- A lid over a motor's rear winding; it carries solder terminals, the sensor board and the leads' anchorage.
- Datum: motor axis; z = 0 is 0.5 mm above the winding's top.
- Below: an end insulator with a 57.6 mm collar up to z −6.5, and twelve fences up to z −8.5 at radius 16, with gaps of about 4 mm at 15° and every 30°. The winding stands outside radius 17.3; its resin dip also bonds this lid to the insulator.
- Around it: tube bore 59 mm; tie screws in 4.5 mm sleeves on radius 26, at 30, 150 and 270°.
- Inside: a spinning magnet ring, 30 mm across.
- Board: 46.5 mm across, with a flat 17.5 mm from the axis toward 90°; underside at z 6.5, 2.5 mm holes on radius 18.5 at 135, 240 and 345°; it must be clocked to the teeth.
- Terminals: 2.5 mm rivets on radius 25.5 at 0, 15 and 45°.
- Leads: 6.5 mm at x 4 and 5 mm at x −4.5, running toward 90°; clamp bar at z 19.8, screws on radius 23.5 at 64 and 116°; 25 N pull. They leave through a rubber grommet, 22 mm wide, that lies from radius 26.8 outward and reaches down to z 10.
- 6,000 a year; up to 125 °C.

One insulating part has to place terminals, board and leads relative to the stator teeth. Moulded in PA6-GF30, it does all three and stands the heat.

- The deck is 1.6 mm thick and 58.4 mm across. Its skirt rests on the insulator's collar, where the winding's resin bonds it. The pull of 25 N at z 17 acts 23.5 mm above that joint and tips the lid with 0.6 N m; on a ring of resin 0.85 mm wide that is about 0.3 N/mm², which is little for it.
- Three tongues reach into gaps between the fences. With about 0.3 mm of play at radius 16, the carrier is clocked within half a degree. The board can swing about its peg by the 0.15 mm that its holes leave round the screws, which shifts the farthest sensor, on radius 14, by another 0.6°. That makes about 1.1°, little beside the 30° that the rotor turns between two switchings.
- A guard wall at radius 15.7 to 17 keeps wires off the magnet ring, with 0.7 mm of clearance.
- Two posts take the board's screws. A peg on the third locates it.
- Terminal bosses are 4.5 mm high, with holes slightly small for a press fit.
- The saddle is a curved wall with a cradle for each lead. Each cradle is only 85 % of the sheath's diameter deep, so the clamp bar squeezes the sheath by 15 % before it touches the wall. Gussets brace the wall against the pull.
- Everything draws along the axis.

The model, in CadQuery:

```python
"""Lead carrier. A lid over the rear end turns, with the phases' terminals, the posts of the sensor board and the saddle of the lead clamp. Its deck's underside is z = 0; STACK_Z, DECK_Z and CLAMP_Z count from the motor's mounting face, 100.5 below it."""

import math
import cadquery as cq

LEAD_IN = 0.4  # the gussets end this far inside the deck's edge
DRAFT = 0.6
LIP_DRAFT = 3
TIE_R, TIE_ANGLES = 26, (30, 150, 270)
POWER_D, SENSOR_D, POWER_X, SENSOR_X = 6.5, 5, 4, -4.5
LEADS = ((POWER_X, POWER_D), (SENSOR_X, SENSOR_D))
STACK_Z, SHEETS, SHEET_T = 26, 120, 0.5
STACK_L = SHEETS * SHEET_T
SLOTS = 12
TIE_NOTCH_W = 4.6
COLLAR_H = 8
FENCE_H = 6
DECK_Z, DECK_D, DECK_T, SKIRT_T = 100.5, 58.4, 1.6, 1.4
GUARD_R, GUARD_T, GUARD_H, GUARD_GAP = 15.7, 1.3, 4.5, 0.3  # a wall between the wires and the sensor magnet
TONGUES, TONGUE_W, TONGUE_L = 3, 3.7, 3.3  # they reach between the insulator's fences, and so clock the Hall latches to the teeth
TERMINAL_R, TERMINAL_ANGLES, TERMINAL_BOSS_D, TERMINAL_BOSS_H = 25.5, (45, 15, 0), 4.8, 4.5  # phases U, V, W
TERMINAL_D = 2.5
POST_R, POST_D, POST_H, POST_ANGLES, PEG_ANGLE, PEG_D, PEG_H = 18.5, 5, 6.5, (135, 345), 240, 2.4, 2.2  # for the sensor board
SMALL_PILOT_D = 1.8
SMALL_PILOT_L = 5.6
SMALL_HOLE_D = 2.5
SADDLE_R, SADDLE_T, SADDLE_ANGLES, SADDLE_BOSS_D, GUSSET_T, GUSSET_H = 23.5, 2.6, (64, 116), 4.6, 1.3, 7.5
CLAMP_Z = 120.3
CLAMP_SQUEEZE = 0.15
PRESS = 0.03
BOARD_FLAT = 17.5


def polar(radius, angle):
    return radius * math.cos(math.radians(angle)), radius * math.sin(math.radians(angle))


def lean(height, angle=DRAFT):
    return height * math.tan(math.radians(angle))


def ring(points, angle=360):
    """A half section (r, z), revolved about z from the x axis."""
    return cq.Workplane("XZ").polyline(points).close().revolve(angle, (0, 0, 0), (0, 1, 0))


def cones(points, z, bottom, top, height):
    """Upright cones on the points, from z up; bottom and top are radii."""
    cone = cq.Solid.makeCone(bottom, top, height)
    return cq.Workplane("XY", origin=(0, 0, z)).pushPoints(points).eachpoint(lambda loc: cone.moved(loc), True)


SLOT_ANGLE = 360 / SLOTS

r, outer, stack = DECK_D / 2, GUARD_R + GUARD_T, STACK_Z + STACK_L - DECK_Z
skirt, guard, saddle = -stack - COLLAR_H, -stack - FENCE_H - GUARD_GAP, CLAMP_Z - DECK_Z
tall, tip = saddle - DECK_T, guard + TONGUE_L
carrier = ring([(GUARD_R, 0), (GUARD_R + lean(tip), -tip), (outer - lean(tip), -tip), (outer, 0), (r - SKIRT_T, 0), (r - SKIRT_T + lean(skirt), -skirt), (r - lean(skirt), -skirt), (r, 0),
                (r - lean(DECK_T), DECK_T), (outer, DECK_T), (outer - lean(GUARD_H), GUARD_H), (GUARD_R + lean(GUARD_H), GUARD_H)])

# the guard ends over the fences, but for its tongues
tongues = (
    cq.Workplane(cq.Plane((0, 0, -guard), (1, 0, 0), (0, 0, -1)))
    .polarArray(outer, SLOT_ANGLE / 2, 360, TONGUES)
    .rect(4 * GUARD_T, TONGUE_W + 2 * lean(TONGUE_L, 2 * DRAFT))
    .extrude(TONGUE_L, taper=2 * DRAFT)
)
carrier = carrier.cut(cq.Workplane("XY", origin=(0, 0, -guard)).circle(outer + 1).extrude(-TONGUE_L).cut(tongues))

# notches for the tie screws
notch_w = TIE_NOTCH_W + 2 * lean(skirt + DECK_T) + 0.2
carrier = carrier.cut(
    cq.Workplane("XY", origin=(0, 0, -skirt))
    .polarArray(TIE_R + 2, TIE_ANGLES[0], 360, len(TIE_ANGLES))
    .slot2D(4 + notch_w, notch_w)
    .extrude(skirt + DECK_T, taper=DRAFT)
)

# bosses for the terminals
terminals = [polar(TERMINAL_R, a) for a in TERMINAL_ANGLES]
carrier = carrier.union(cones(terminals, 0, TERMINAL_BOSS_D / 2, TERMINAL_BOSS_D / 2 - lean(TERMINAL_BOSS_H), TERMINAL_BOSS_H))
carrier = carrier.cut(cq.Workplane("XY").pushPoints(terminals).circle(TERMINAL_D / 2 - PRESS).extrude(TERMINAL_BOSS_H))

# two screw posts and a peg for the board
posts, peg = [polar(POST_R, a) for a in POST_ANGLES], [polar(POST_R, PEG_ANGLE)]
carrier = (
    carrier.union(cones(posts + peg, DECK_T, POST_D / 2, POST_D / 2 - lean(POST_H), POST_H - DECK_T))
    .cut(cq.Workplane("XY", origin=(0, 0, POST_H)).pushPoints(posts).circle(SMALL_PILOT_D / 2).extrude(-SMALL_PILOT_L))
    .cut(cones(peg, 0, SMALL_PILOT_D / 2 + lean(POST_H), SMALL_PILOT_D / 2, POST_H - DECK_T))
    .union(cones(peg, POST_H, PEG_D / 2, PEG_D / 2 - lean(PEG_H, LIP_DRAFT), PEG_H))
)

# the saddle: a wall with a cradle for each lead, a screw boss at each end, and gussets under the grommet
foot = SADDLE_T / 2 + lean(tall)
wall = ring(
    [(SADDLE_R - foot, DECK_T), (SADDLE_R + foot, DECK_T), (SADDLE_R + SADDLE_T / 2, saddle), (SADDLE_R - SADDLE_T / 2, saddle)],
    SADDLE_ANGLES[1] - SADDLE_ANGLES[0],
).rotate((0, 0, 0), (0, 0, 1), SADDLE_ANGLES[0])
gusset_l = r - SADDLE_R - LEAD_IN
gussets = (
    cq.Workplane("XY", origin=(0, 0, DECK_T))
    .polarArray(SADDLE_R + gusset_l / 2, SADDLE_ANGLES[0], SADDLE_ANGLES[1] - SADDLE_ANGLES[0], 3)
    .rect(gusset_l, GUSSET_T)
    .extrude(GUSSET_H, taper=DRAFT)
)
screws = [polar(SADDLE_R, a) for a in SADDLE_ANGLES]
carrier = (
    carrier.union(wall)
    .union(gussets)
    .union(cones(screws, 0, SADDLE_BOSS_D / 2 + lean(saddle), SADDLE_BOSS_D / 2, saddle))
    .cut(cq.Workplane("XY").pushPoints(screws).circle(SMALL_PILOT_D / 2).extrude(saddle))
    .cut(cones(screws, 0, SMALL_HOLE_D / 2 + lean(saddle), SMALL_HOLE_D / 2, saddle - SMALL_PILOT_L))
)
for x, size in LEADS:
    carrier = carrier.cut(
        cq.Workplane("XZ", origin=(0, BOARD_FLAT, 0))
        .center(x, saddle - (1 - CLAMP_SQUEEZE) * size + size)
        .slot2D(2 * size, size, 90)
        .extrude(-r)
    )

result = carrier
```
